This shaft takes a gearmotor's torque to a chain pinion on a field cart. Datum: the mid-plane of the inner bearing support, positive outward.

The supports are 12 mm thick, at 0 and +199, each with a 12 mm bore bearing, 8 mm wide, bonded in flush with its outer face. The shaft must not move endways between them. A coupling hub, 18.5 mm long, fits on from -27.5 to -9. The pinion sits from +47.3 to +69.3, with its chain at +50. Both have 12 mm bores, keyways for 4 x 4 x 16 keys, and set screws over the keys at -18 and +60.3.

Torque is 10.6 N m in steady running. Peak torque, for seconds at a time, is 15.6 N m and the chain then pulls with 640 N; speed is 57 rpm. Everything is slid on from the ends. Wet soil gets everywhere. Two a year.

The worst place is the pinion's key seat. The chain bends the shaft there by 640 x 52 x 151 / 203 = 25 N m, or about 190 MPa on what the seat leaves of a 12 mm bar. With 52 MPa of torsion that combines to 210 MPa, and C45 yields at 340 or more. But the shaft turns under the chain's pull, so the bending reverses with every turn, and the seat's ends about double it: to 2 x 190 x 10.6 / 15.6 = 260 MPa in steady running, and 380 at peak. C45 endures only about 240, so it can crack there in time. The shaft must be made of 42CrMo4 instead, quenched and tempered to 1000 MPa or more. That endures about 340, and the peaks above it last only seconds, so 12 mm is then enough.

One diameter, ground to 11.97 mm, lets bearings, pinion and coupling slide on without shoulders. The bar is 237 mm long, from the coupling hub's inner end to just past the outer support.

Two grooves, 1.1 mm wide and 11.5 mm in diameter, take circlips outside the supports, with 0.3 mm of play. They hold the shaft both ways. Retaining compound bonds the bearings' inner rings to the shaft; it takes away the play, and keeps the rings from creeping under the chain's pull. The key seats, 16 x 4 mm and 2.5 mm deep, are centred under the set screws and in line with each other. The ends have 0.6 mm chamfers to lead the bearings on. Zinc, masked where parts fit, keeps rust off; the shaft is baked after plating, so that hydrogen doesn't make the hard steel brittle.

The model, in FreeCAD:

```python
"""Jackshaft. z runs outward from its inner end, which lies at -27.5 from the brief's datum.

The places of supports, chain, coupling and pinion count from the cart's middle, where that datum is at 383.
"""

import FreeCAD as App
import Part
from FreeCAD import Vector

THICK_PLY = 12
DISC_FACE = 52.2
TRACK = 965
TOOTH_W = 5.5
OUTER_CHEEK_Y = 582
INNER_CHEEK_Y = 383
CHAIN_Y = TRACK / 2 - DISC_FACE + TOOTH_W / 2
COUPLING_HUB = 18.5
COUPLING_GAP = 13
COUPLING_IN, COUPLING_SCREW = 324, 9
COUPLING_OUT = COUPLING_IN + 2 * COUPLING_HUB + COUPLING_GAP
SHAFT_D, SHAFT_IN, SHAFT_L = 12, COUPLING_OUT - COUPLING_HUB, 237
JOURNAL_D = SHAFT_D - 0.03  # f7: slides through bearings, pinion and coupling
CLIP_GROOVE, CLIP_T, CLIP_PLAY = (11.5, 1.1), 1, 0.3  # DIN 471 12 x 1
SHAFT_CLIPS = [y + s * (THICK_PLY / 2 + CLIP_PLAY + CLIP_T / 2) - SHAFT_IN for y, s in ((INNER_CHEEK_Y, -1), (OUTER_CHEEK_Y, 1))]
KEY = 4
KEY_L = 16
KEY_SEAT = 2.5
PINION_SCREW = 13
PINION_IN = CHAIN_Y - TOOTH_W / 2
SHAFT_KEYS = (COUPLING_OUT - COUPLING_SCREW - SHAFT_IN, PINION_IN + PINION_SCREW - SHAFT_IN)


def rims(part, d):
    """The circular edges of diameter d about the z axis."""
    return [
        e for e in part.Edges
        if isinstance(e.Curve, Part.Circle)
        and abs(2 * e.Curve.Radius - d) < 0.01
        and Vector(e.Curve.Center.x, e.Curve.Center.y, 0).Length < 0.01
    ]


def clip_groove(z):
    r, w = CLIP_GROOVE[0] / 2, CLIP_GROOVE[1]
    base = Vector(0, 0, z - w / 2)
    return Part.makeCylinder(SHAFT_D, w, base).cut(Part.makeCylinder(r, w, base))


def key_seat(z):
    x, r = SHAFT_D / 2 - KEY_SEAT, KEY / 2
    z0, z1 = z - KEY_L / 2, z + KEY_L / 2
    a, b = Vector(x, -r, z0 + r), Vector(x, -r, z1 - r)
    c, d = Vector(x, r, z1 - r), Vector(x, r, z0 + r)
    outline = Part.Wire([
        Part.LineSegment(a, b).toShape(),
        Part.Arc(b, Vector(x, 0, z1), c).toShape(),
        Part.LineSegment(c, d).toShape(),
        Part.Arc(d, Vector(x, 0, z0), a).toShape(),
    ])
    return Part.Face(outline).extrude(Vector(KEY, 0, 0))


shaft = Part.makeCylinder(JOURNAL_D / 2, SHAFT_L)
shaft = shaft.makeChamfer(0.6, rims(shaft, JOURNAL_D))
for z in SHAFT_CLIPS:
    shaft = shaft.cut(clip_groove(z))
for z in SHAFT_KEYS:
    shaft = shaft.cut(key_seat(z))

result = shaft
Part.show(result)
```
